- **Job:** keep a toy robot's foot level while its leg swings 10° either way. The piece runs inside the hollow leg, parallel to the line from hip to ankle, and completes a parallelogram.
- **Upper joint:** a fixed steel pin, Ø3, 12 mm ahead of the hip axis. It enters from the robot's middle through the thigh's inner wall, whose outer face is 13.5 mm from the leg's middle plane. A curved slot there, 6.1 mm wide, allows the swing; the piece must fill it, guide the pin in and stop the stride.
- **Lower joint:** a Ø3 steel pin, 55 mm long, whose ends turn in the foot. Its middle must stay on the leg's middle plane, which lies 0.3 mm behind the piece's back.
- **Distance between the pins:** 106 mm.
- **Load:** 70 N along the piece, pushing or pulling.
- **Quantity:** 200,000 a year, indoors, without upkeep.

Pushing is the harder case, because a slender bar buckles. A bar 6 mm wide and 3 mm thick in acetal holds π² × 2,800 × 54 / 106² = 133 N in the plane of the swing, where its ends turn freely, against 70 N. Across that plane the pins keep its ends from tilting, and it holds about as much. At 2 mm thick it would hold only 39 N there.

Acetal also runs dry on the steel pin, and moulding forms the bar and both its bosses in one piece.

The upper eye has a hub of Ø5.8 at its tip that reaches 13.05 mm from the bar's back, through the slot of the thigh. There its bore, with a lead-in, stands open for the pin, and the hub meets the ends of the slot to stop the leg. The bore is Ø3.1, so it turns freely.

The lower eye must not turn on its pin. It has a boss that makes it 8 mm long, with a Ø2.92 bore pressed on the Ø3 pin. The pin then stands out 27.8 mm behind the bar and 19.2 mm beyond the boss, which puts its middle on the leg's middle plane.

CAD program (build123d, mm):

```python
"""Leg link. With the leg it makes a parallelogram that keeps the sole level. The origin is its upper eye, whose hub stands in a slot of the thigh,
where the link pin finds it; the ankle pin is pressed into the lower one. z = 0 is the bar's back, 0.3 mm from the leg's middle plane, and z points
to the robot's middle"""

import math
from build123d import *

SLIGHT = 0.6  # draft of ribs, bosses and bores
PLAY = 0.15  # a side, in moulded bearings
RUN = 0.1
LEAD_IN = 0.3
CEILING = 45  # where a post ends if no z1 is given; not used here
HIP_Z = 164
THIGH_FLAT = 13.5
CRANK = 12
LINK_PIN_D = 3
LINK_WIDE = 6
LINK_THICK = 3
LINK_HUB_D = 5.8
ANKLE = (2, 58)
CUT = Mode.SUBTRACT


def tan(angle):
    return math.tan(math.radians(angle))


def post(at, d, z0, z1=CEILING, draft=SLIGHT):
    """A round boss or hole, d across at z0: it widens toward z1 by the draft, or narrows if that is negative."""
    place = Plane((*at, z0), z_dir=(0, 0, z1 - z0))
    if not draft:
        return Solid.make_cylinder(d / 2, abs(z1 - z0), place)
    return Solid.make_cone(d / 2, d / 2 + abs(z1 - z0) * tan(draft), abs(z1 - z0), place)


def mouth(at, d, z, way, deep=LEAD_IN):
    """The lead-in of a bore that starts at z and runs that way along z."""
    return post(at, d - 0.2, z + way * (deep + 0.1), z, 45)


LINK_TOP, LINK_FOOT = (CRANK, HIP_Z), (ANKLE[0] + CRANK, ANKLE[1])

foot, eye, grip = (0, -math.dist(LINK_TOP, LINK_FOOT)), THIGH_FLAT - 3 * PLAY, 8
with BuildPart() as link:
    with BuildSketch():
        with Locations((0, foot[1] / 2)):
            Rectangle(LINK_WIDE, -foot[1])
        with Locations((0, 0), foot):
            Circle(LINK_WIDE / 2 + 0.5)
    extrude(amount=LINK_THICK)
    add([post((0, 0), LINK_HUB_D, eye, LINK_THICK), post(foot, LINK_WIDE + 0.4, grip, LINK_THICK)])
    add([post((0, 0), LINK_PIN_D + RUN, 0, eye / 2, 0), post((0, 0), LINK_PIN_D + RUN, eye / 2, eye), mouth((0, 0), LINK_PIN_D + RUN, eye, -1, 0.6)], mode=CUT)
    add([post(foot, LINK_PIN_D - 0.08, 0, grip, 0), mouth(foot, LINK_PIN_D - 0.08, grip, -1)], mode=CUT)

result = link.part
```
